Two rows of red LED digits are read through a cut-out in the 1.5 mm side wall of an equipment hood, and the cut-out needs a clear closure fitted from inside. Four M3 screws come through the wall at the corners of a rectangle 70 mm wide and 80 mm high; they enter hexagonal standoffs, 5.5 mm across flats, that carry the display board. From the middle of that rectangle, the cut-out is 52 mm wide and 44 mm high and centred 13 mm up. There is 53 mm of room above the middle and 54 mm towards the rear. The screws are 8 mm long and need at least 4 mm of thread in the standoffs. It sees room air at 15 to 30 °C and the odd wipe.

The board's standoffs already press towards the wall at four points, so the lens can be clamped there and needs no glue, bezel or screws of its own. That makes it a plain rectangle that reaches all four screws: 80 x 90 mm, with the holes 5 mm in from the edges and 3 mm corner radii. It stays inside the room above and behind, and laps the cut-out by 14 mm at the sides and 10 mm at the top.

Clear acrylic shows the digits well and is cut by laser in one pass, with no mould to pay for at 120 a year. Thickness is set by the screws: wall and lens together take 1.5 + 2 = 3.5 mm of the 8 mm length, which leaves 4.5 mm in the standoff. A 3 mm lens would leave 3.5, too little.

The holes are 3.4 mm, so the M3 screws pass without forcing the acrylic, which cracks easily from a tight hole.

CAD program (OpenSCAD, mm):

```openscad
// Display lens. Closes the cut-out from inside; the board's standoffs hold it to the wall.

$fn = 96;

CLEAR_3 = 3.4;
BOARD_R = 3;
DISPLAY_BOARD = [80, 90];
DISPLAY_HOLES = [70, 80];
LENS_T = 2;

module grid(pitch) {
    for (i = [-1, 1], j = [-1, 1])
        translate([i * pitch[0] / 2, j * pitch[1] / 2])
            children();
}

module rounded_rectangle(size, r) {
    offset(r = r)
        square([size[0] - 2 * r, size[1] - 2 * r], center = true);
}

t = LENS_T;
hole = CLEAR_3;

linear_extrude(height = t)
    difference() {
        rounded_rectangle(DISPLAY_BOARD, BOARD_R);
        grid(DISPLAY_HOLES)
            circle(d = hole);
    }
```
